A patient of 150 kg stands on this part while a drive tilts it, sometimes with all the weight 250 mm off-centre. Heights are from the point where the tilt axes cross: the standing face is at 112 mm, and a load cell below ends at 96 mm, with a body 84 mm across, a 30 mm pilot and six M8 threads on a 60 mm circle. The standing face must be at least 350 mm across. A surrounding ring, also stood on, faces it on a sphere of 231.7 mm radius about the crossing. Three 12 mm bolts with 6 mm tapered noses come in from the ring, 10 mm under the face, to a radius of 187.5 mm. Under the rim, six M4 screws on a 394 mm circle hold a 1.5 mm shield, which carries the edge's sphere on downward, so that no gap opens for a toe. A sandal needs two 10 mm pins 260 mm apart and four M8 threads at 220 × 120 mm, hidden by a loose 4 mm lid, 324 × 190 mm. Sixty a year.

The edge must clear the ring at every tilt, so it is part of a sphere about the crossing, 2.5 mm inside the ring's. That makes the face 400 mm across. The plate is milled on both sides from a laser-cut disc of 6061.

It is 16 mm thick over the load cell and 20 mm at the rim, where the bolts' sockets need the depth. The lid's recess leaves 12 mm. With 1472 N on the ring, 208 mm from the cell's body, the moment is 306 N m. If only the 192 mm strip under the lid carried it, the stress would be 66 MPa.

A drill would wander on a sphere, so each 12.4 mm socket starts on a milled flat, 14 mm wide between the 3.5 mm corners of a 21 mm notch. About 8 mm of the bolt's full diameter lie inside.

Pin holes and threads for the sandal lie under the lid. A grid of 25 mm pitch, 0.8 mm deep, is engraved on the face.

The model, in build123d:

```python
"""Foot plate. z = 0 is the floor, 238 mm under the point where the tilt axes cross; the standing face is at z = 350."""

import functools
import math
from typing import NamedTuple
from build123d import *

UP = (0, 0, 1)
DOWN = (0, 0, -1)
FRONT = (1, 0, 0)
BOTH = (-1, 1)
CUT = Mode.SUBTRACT
PITCH = {3: 0.5, 4: 0.7, 5: 0.8, 6: 1, 8: 1.25, 10: 1.5}
CLEARANCE = {2.9: 3.2, 3: 3.4, 4: 4.5, 4.2: 4.5, 4.8: 5.5, 5: 5.5, 6: 6.6, 8: 9, 10: 11}
CAP = "ISO4762"
SUNK = "ISO10642"
WOOD = "WOOD"
CAP_HEAD = {3: 5.5, 4: 7, 5: 8.5, 6: 10, 8: 13, 10: 16}
LEAD_IN = 0.5
PLAY = 0.06


class Screws(NamedTuple):
    """A pattern of like screws. Each place is where a head bears, with z out of the work."""
    standard: str
    d: float
    length: float
    places: list


def sin(angle):
    return math.sin(math.radians(angle))


def cos(angle):
    return math.cos(math.radians(angle))


def polar(r, angle):
    return r * cos(angle), r * sin(angle)


def circle_of(d, count, start=0):
    return [polar(d / 2, start + 360 * k / count) for k in range(count)]


def corners(a, b):
    return [(i * a, j * b) for i in BOTH for j in BOTH]


def facing(way, points):
    return [Location(Plane(p, z_dir=way)) for p in points]


def within(frames, places):
    return [frame * place for frame in frames for place in places]


DECK_Z = 350
PLATE_D = 400
RING_D = 550
PLATFORM_T = 20
PLATE_T = 16
PLATE_RELIEF_D = 356
PLATFORM_UNDER = DECK_Z - PLATFORM_T
PIVOT_DEPTH = 112
LAND = 1.5
PIVOT_Z = DECK_Z - PIVOT_DEPTH
PLATE_BALL, RING_BALL = (math.hypot(d / 2, PIVOT_DEPTH) for d in (PLATE_D, RING_D))
LID_D = 324
LID_W = 190
LID_T = 4
LID_CORNER = 22
LID_GAP = 1
GRID_PITCH = 25
GRID_D = 388
GRID_W = 1.5
AXIS_W = 2.5
TICK_DEPTH = 0.8
SANDAL_THREAD, SANDAL_PIN_D = 8, 10  # under the lid, two pins locate the sandal and four screws hold it
SANDAL_THREADS, SANDAL_PINS = ([Pos(*p, DECK_Z - LID_T) for p in points] for points in (corners(110, 60), [(s * 130, 0) for s in BOTH]))
LATCH_ANGLES = (76, 196, 316)
LATCHES = [Rot(0, 0, angle) * Pos(0, 0, DECK_Z) for angle in LATCH_ANGLES]
BOLT_L = 90
BOLT_Z = -10
SOCKET_D = 12.4
SOCKET_FLOOR = 184
SPOT_W, SPOT_CORNER, SPOT_RUN_OUT = 21, 3.5, 2.5  # the flat on which a bolt's hole starts, and how far under the face it runs out


def by_the_latches(r, z, *angles):
    return facing(DOWN, [(*polar(r, latch + angle), z) for latch in LATCH_ANGLES for angle in angles])


SHIELD_T = 1.5
SHIELDS = {"plate": (PLATE_BALL, 197, 94), "ring": (RING_BALL, 271, 88)}  # sphere, radius of the screws, and the lower edge's angle from the top
SHIELD_SCREWS = {which: Screws(CAP, 4, 8, by_the_latches(r, PLATFORM_UNDER - SHIELD_T, 30, 90)) for which, (_, r, _) in SHIELDS.items()}
PILOT_D = 30
CELL_TOP_PCD = 60
PLATE_SCREWS = Screws(SUNK, 8, 25, facing(UP, [(*p, DECK_Z - LID_T) for p in circle_of(CELL_TOP_PCD, 6)]))


def boss(places, d, start, end, mode=Mode.ADD):
    """A cylinder along the z of each place, or along z through the origin."""
    with Locations(*(places or [Location()])), Locations((0, 0, (start + end) / 2)):
        Cylinder(d / 2, abs(end - start), mode=mode)


def bore(places, d, depth, above=0):
    boss(places, d, -depth, above, CUT)


def countersink(places, d):
    with Locations(*places):
        Cone(0, d / 2, d / 2, align=(Align.CENTER, Align.CENTER, Align.MAX), mode=CUT)


def seat(places, d, depth):
    """A fitting bore with its lead-in."""
    bore(places, d, depth)
    countersink(places, d + 2 * LEAD_IN) if d / 2 < depth else lead_in(places, d)


def lead_in(places, d):
    with Locations(*places):
        Cone(d / 2 - LEAD_IN, d / 2 + LEAD_IN, 2 * LEAD_IN, align=(Align.CENTER, Align.CENTER, Align.MAX), mode=CUT)


def sunk_head(pattern):
    return pattern.d * (2.24 if pattern.standard == SUNK else 1.9)


def clearance(pattern, grip, frames=None, counterbore=0):
    """The holes that a pattern of screws passes through."""
    places = within(frames or [Location()], pattern.places)
    bore(places, CLEARANCE[pattern.d], grip + 1, 0 if pattern.standard in (SUNK, WOOD) else 1)
    if pattern.standard in (SUNK, WOOD):
        countersink(places, sunk_head(pattern))
    if counterbore:
        bore(places, CAP_HEAD[pattern.d] + 1, 0, counterbore + 1)


def tapped_holes(places, d, depth, above=0):
    """A blind thread, and the tap drill's run-out under it."""
    bore(places, d, depth, above)
    bore(places, round(d - PITCH[d], 1), depth + 2 * PITCH[d])


def thread(pattern, through=None, frames=None):
    """The tapped holes for a pattern of screws: blind, or through to that depth under the head."""
    places = within(frames or [Location()], pattern.places)
    bore(places, pattern.d, through + 1) if through else tapped_holes(places, pattern.d, pattern.length + math.ceil(1.5 * PITCH[pattern.d] * 2) / 2)


def tube_section(w, h, r, wall=0):
    with BuildSketch() as section:
        RectangleRounded(w, h, r)
        if wall and r > wall:
            RectangleRounded(w - 2 * wall, h - 2 * wall, r - wall, mode=CUT)
        elif wall:
            Rectangle(w - 2 * wall, h - 2 * wall, mode=CUT)
    return section.sketch


def prism(sketch, plane, depth, mode=Mode.ADD):
    extrude(plane * sketch, depth, dir=plane.z_dir, mode=mode)


def level(z):
    return Plane.XY.offset(z)


def piece(make):
    """A piece is built once, however many copies it has."""
    return functools.cache(make)


def ball(r, mode):
    with Locations((0, 0, PIVOT_Z)):
        Sphere(r, mode=mode)


def outer_land(r):
    """The diameter of the land that blunts the lower edge of an outer sphere."""
    return 2 * math.sqrt(r ** 2 - (PIVOT_DEPTH - PLATFORM_T + LAND) ** 2)


def bolt_ways(r):
    return within(LATCHES, facing(FRONT, [(r, 0, BOLT_Z)]))


def spot_face(r):
    """How far out the flat lies that takes the drill squarely into an outer sphere."""
    return math.sqrt(r ** 2 - (PIVOT_DEPTH - SPOT_RUN_OUT) ** 2)


def cut_spot_faces(r):
    for latch in LATCHES:
        prism(Pos(spot_face(r) + SPOT_W / 2, 0) * tube_section(SPOT_W, SPOT_W, SPOT_CORNER), Plane(latch), -PLATFORM_T, CUT)


def ticks(lines, width):
    with BuildSketch() as marks:
        for a, b in lines:
            SlotCenterPoint(((a[0] + b[0]) / 2, (a[1] + b[1]) / 2), b, width)
    return marks.sketch


def grid_lines(steps):
    halves = [(k * GRID_PITCH, round(math.sqrt((GRID_D / 2) ** 2 - (k * GRID_PITCH) ** 2))) for k in steps]
    return [((v, -h), (v, h)) for v, h in halves] + [((-h, v), (h, v)) for v, h in halves]


GRID = {GRID_W: grid_lines([k for k in range(-7, 8) if k]), AXIS_W: grid_lines([0])}


def engrave_grid():
    for width, lines in GRID.items():
        prism(ticks(lines, width), level(DECK_Z), -TICK_DEPTH, CUT)


def lid_outline(gap):
    with BuildSketch() as outline:
        Circle(LID_D / 2 + gap)
        Rectangle(2 * LID_D, LID_W + 2 * gap, mode=Mode.INTERSECT)
        fillet([v for v in outline.vertices() if abs(v.Y) > 1], LID_CORNER + gap)
    return outline.sketch


@piece
def make_foot_plate(shaped=True):
    with BuildPart() as plate:
        boss(None, outer_land(PLATE_BALL), PLATFORM_UNDER, DECK_Z)
        bore(None, PLATE_RELIEF_D, 0, DECK_Z - PLATE_T)
        cut_spot_faces(PLATE_BALL)
        if shaped:
            ball(PLATE_BALL, Mode.INTERSECT)
            bore(bolt_ways(SOCKET_FLOOR), SOCKET_D, 0, BOLT_L)
            engrave_grid()
        prism(lid_outline(LID_GAP), level(DECK_Z), -LID_T, CUT)
        clearance(PLATE_SCREWS, PLATE_T)
        seat(facing(DOWN, [(0, 0, DECK_Z - PLATE_T)]), PILOT_D + PLAY, PLATE_T)
        thread(SHIELD_SCREWS["plate"])
        bore(SANDAL_THREADS, SANDAL_THREAD, PLATE_T)
        seat(SANDAL_PINS, SANDAL_PIN_D, PLATE_T)
    return plate.part


result = make_foot_plate()
```
